One cheek of a robot's lifting arm, 1.5 mm aluminium sheet with an 11.0 mm hole, has to turn on a fixed aluminium pin of 7.86 mm. The arm swings about 100° at a time, dry, with about 16 N across the pin, and gets knocked sideways along it. Between the pin's two thrust faces there are 3.4 mm. Design the bearing that goes in the hole; one a year.

Short dry swings under 16 N suit acetal: the pressure is 16 / (7.86 x 2.5) = 0.8 MPa, and it needs no oil against aluminium.

Sheet of 1.5 mm is too thin to guide a pin by itself, so a 1 mm flange outside the cheek adds length and takes the side knocks. The sleeve is 1.8 mm long and stands 0.3 mm out on the inner side, so plastic and not the cheek's edge meets the other thrust face. Overall that is 2.8 mm, with 0.6 mm of float.

The sleeve measures 11.08 mm for a press fit. I ream the bore to 8 mm; pressing closes it to about 7.91, which leaves some 0.05 mm on the pin. Turning, reaming and parting off in one chucking keep bore and sleeve concentric.

The part in FreeCAD (millimetres):

```python
"""Idler bush."""

import FreeCAD as App
import Part
from FreeCAD import Vector

BUSH_BORE, BUSH_D, BUSH_L, BUSH_FLANGE_D, BUSH_FLANGE_T, BUSH_PRESS = 8, 11, 1.8, 13, 1, 0.08
EDGE = 0.3


def make_idler_bush():
    """z = 0 is the flange's seat."""
    base = Vector(0, 0, -BUSH_FLANGE_T)
    flange = Part.makeCylinder(BUSH_FLANGE_D / 2, BUSH_FLANGE_T, base)
    sleeve = Part.makeCylinder((BUSH_D + BUSH_PRESS) / 2, BUSH_L)
    bore = Part.makeCylinder(BUSH_BORE / 2, BUSH_FLANGE_T + BUSH_L, base)
    bush = flange.fuse(sleeve).cut(bore).removeSplitter()
    top_edges = [e for e in bush.Edges if abs(e.CenterOfMass.z - BUSH_L) < 1e-4]
    return bush.makeChamfer(EDGE, top_edges)


result = make_idler_bush()
Part.show(result)
```
